Please design the foot that joins one digit's housing to the base of a powered hand trainer. It turns about a vertical M4 screw so the therapist can set the digit's direction.

Measure from the screw's axis at the sole, forward to the fingertip.
- The housing is two cheeks, 18 mm over both, with inner faces 8.3 mm apart. Their flat feet stand 2 mm above the sole, from 8.5 to 18.5 mm forward. A wall closes the gap between them from 17 mm on.
- Both cheeks have a hole for an M2.5 cross screw at 12.7 mm forward, 5.2 mm up, and one for a 2 mm dowel at 12.7 mm, 11 mm up.
- Under the M4 head lie a 9 mm washer and 8 mm disc springs, which keep 630 N.
- A 3 mm stop pin hangs from the sole, 9 mm forward.

The drive pushes the housing forward, and pulls it back, with up to 66 N, 43 mm above the sole. Room: 20 mm wide. Five per device, 500 a year.

The push tips the bracket forward with 66 N x 43 mm = 2.8 N m. The screw's 630 N acts 17.5 mm behind the front edge and resists with 11 N m. The pull tips it back with the same 2.8 N m, over a round end only 8.5 mm from the screw. There the 630 N still resists with 5.4 N m, so one screw is enough.

It is milled from 6061 bar in three set-ups: from above, from the sole for the stop pin's hole, and from the side for the cross holes. The sole is 17 mm wide with a round back of 8.5 mm radius, so it swings in little room.

A tongue 8.3 mm wide fills the gap between the cheeks, 0.3 mm clear of their closing wall, and the cheeks' feet stand on a step 2 mm above the sole. Screw and dowel are 5.8 mm apart. The push acts 35 mm above their middle, so the dowel, with half of the push itself, takes at most 66 x 35/5.8 + 33 = 430 N. It is cut at two faces, with 68 MPa.

A 9.5 mm counterbore takes washer and springs and leaves a 5.7 mm floor. The stop pin is glued into a blind hole 3.5 mm deep. The tongue's root corners have 2.1 mm fillets, for the cutter.

The part in FreeCAD (millimetres):

```python
"""Knuckle bracket.

The part's origin is the screw's axis at the sole; z is up, and x runs back, away from the fingertip.
The housing's sizes below, and SWIVEL_X, BRACKET_NOSE and the BRACKET heights, are measured from a point 33.5 in front of the screw and 7 above the sole.
"""

import math

import FreeCAD as App
import Part
from FreeCAD import Vector

RING = 25
WALL = 1.5  # the wall that closes the gap between the cheeks
LEG_DROP = 5
KNUCKLE_RECESS = 15
KNUCKLE_GAP = 4.15
TIE_HOLE = 2.7
KNUCKLE_TIE, KNUCKLE_DOWELS = (20.8, -1.8), ((20.8, 4),)
DOWEL_D = 2
SLIDER_CLEAR = 0.3
FOOT_R = 2.1
SWIVEL_X, BRACKET_SOLE, BRACKET_TOP, BRACKET_W, BRACKET_NOSE = 33.5, -7, 3, 17, 16
BRACKET_TONGUE_TOP = 6.5
SWIVEL_HOLE = 4.3
SWIVEL_BORE = 9.5
SWIVEL_SEAT = 5.7
STOP_PIN_AT = 9
STOP_PIN_IN = 3.5
STOP_PIN_HOLE = 3.1


def polyline(*points):
    """Straight edges through points of the plan."""
    return Part.makePolygon([Vector(x, y, 0) for x, y in points]).Edges


def arc(*points):
    """An arc through three points of the plan."""
    return Part.Arc(*[Vector(x, y, 0) for x, y in points]).toShape()


def bracket_outline():
    """Plan of the knuckle bracket, about its swivel."""
    nose, half, bevel = BRACKET_NOSE - SWIVEL_X, BRACKET_W / 2, 1
    edges = polyline((0, half), (nose + bevel, half), (nose, half - bevel), (nose, bevel - half), (nose + bevel, -half), (0, -half))
    edges.append(arc((0, -half), (half, 0), (0, half)))
    return Part.Face(Part.Wire(edges))


BRACKET_STEP, BRACKET_BLOCK, BRACKET_TONGUE = (z - BRACKET_SOLE for z in (-LEG_DROP, BRACKET_TOP, BRACKET_TONGUE_TOP))
BRACKET_TONGUE_X = (KNUCKLE_RECESS + WALL + SLIDER_CLEAR - SWIVEL_X, RING + SLIDER_CLEAR - SWIVEL_X)
BRACKET_HOLES = [((x - SWIVEL_X, 0, y - BRACKET_SOLE), d) for (x, y), d in ((KNUCKLE_TIE, TIE_HOLE), (KNUCKLE_DOWELS[0], DOWEL_D))]


def bracket_upper():
    """Above the step on which the cheeks' legs stand: the round body, and the tongue between the cheeks."""
    front, back = BRACKET_TONGUE_X
    half, face = BRACKET_W / 2, back + FOOT_R
    foot = KNUCKLE_GAP + FOOT_R
    mid = FOOT_R * math.sqrt(0.5)
    edges = polyline((0, half), (face, half), (face, foot))
    edges.append(arc((face, foot), (back + mid, foot - mid), (back, KNUCKLE_GAP)))
    edges += polyline((back, KNUCKLE_GAP), (front, KNUCKLE_GAP), (front, -KNUCKLE_GAP), (back, -KNUCKLE_GAP))
    edges.append(arc((back, -KNUCKLE_GAP), (back + mid, mid - foot), (face, -foot)))
    edges += polyline((face, -foot), (face, -half), (0, -half))
    edges.append(arc((0, -half), (half, 0), (0, half)))
    return Part.Face(Part.Wire(edges))


outline, upper = bracket_outline(), bracket_upper()
front, back = BRACKET_TONGUE_X
step = outline.extrude(Vector(0, 0, BRACKET_STEP))
block = upper.extrude(Vector(0, 0, BRACKET_BLOCK))
tongue = Part.makeBox(back - front, 2 * KNUCKLE_GAP, BRACKET_TONGUE, Vector(front, -KNUCKLE_GAP, 0))
bracket = step.fuse(block).fuse(tongue).removeSplitter()

bracket = bracket.cut(Part.makeCylinder(SWIVEL_HOLE / 2, BRACKET_BLOCK))
bracket = bracket.cut(Part.makeCylinder(SWIVEL_BORE / 2, BRACKET_BLOCK - SWIVEL_SEAT, Vector(0, 0, SWIVEL_SEAT)))
for (x, y, z), diameter in BRACKET_HOLES:
    bracket = bracket.cut(Part.makeCylinder(diameter / 2, BRACKET_W, Vector(x, y - BRACKET_W / 2, z), Vector(0, 1, 0)))
bracket = bracket.cut(Part.makeCylinder(STOP_PIN_HOLE / 2, STOP_PIN_IN, Vector(-STOP_PIN_AT, 0, 0)))

result = bracket.removeSplitter()
Part.show(result)
```
